In a pump's bypass valve a coil spring pulls on a rod and so sets the opening pressure. This piece holds the spring's outer end on the rod and is how the factory adjusts it.

Measure outward along the rod from its shoulder, where it drops from 5 mm to a 3 mm relief. An M4 x 0.7 thread runs from 1.4 to 16.6 mm. The spring, 17 mm outside and 11 mm inside, must end at 6.5 mm when set. It must not be possible to compress it more than 0.5 mm beyond that, or the hose is overloaded. The greatest spring load is 475 N. A standard M4 nut will lock the setting from outside, and a key holds the rod meanwhile. Splashes of water reach it. Yearly need: 50,000.

The piece has to carry the spring, centre it and limit its setting. I do all three in one turning of C360 brass, which doesn't rust and cuts a clean small thread.

The head is a 17 mm hexagon, 4 mm thick. It covers the spring's end and takes a common spanner. From it a pilot, 10.5 mm in diameter, enters the 11 mm spring and keeps it central.

The pilot's length is the safety feature. It is 6 mm long, so with the spring's end at 6.5 mm its tip stands 0.5 mm from the rod's shoulder. Screwed further, it meets the shoulder and stops.

The M4 thread runs through all 10 mm, and about 9 mm of it engages the rod. At 475 N the shear in the brass thread stays below 10 MPa. The outer face is flat for the lock nut.

The model, in CadQuery:

```python
"""Spring nut. z = 0 is its outer face, and z runs inward, toward the rod's shoulder."""

import cadquery as cq
from math import cos, radians

NUT_HEAD, NUT_PILOT = 4, 6  # lengths; screwed 0.5 beyond its setting, the pilot meets the rod's shoulder
HEAD_D, PILOT_D = 20, 10.5
THREAD_D = 4
HEXAGON = 17  # across flats
CHAMFER = 0.5

# The hexagon head, its corners turned down by the chamfered blank
blank = cq.Workplane("XY").circle(HEAD_D / 2).extrude(NUT_HEAD).faces("<Z").edges().chamfer(CHAMFER)
head = cq.Workplane("XY").polygon(6, HEXAGON / cos(radians(30))).extrude(NUT_HEAD).intersect(blank)

pilot = (
    cq.Workplane("XY", origin=(0, 0, NUT_HEAD))
    .circle(PILOT_D / 2)
    .extrude(NUT_PILOT)
    .faces(">Z")
    .edges()
    .chamfer(CHAMFER)
)

result = head.union(pilot).faces(">Z").workplane(origin=(0, 0, 0)).hole(THREAD_D)
```
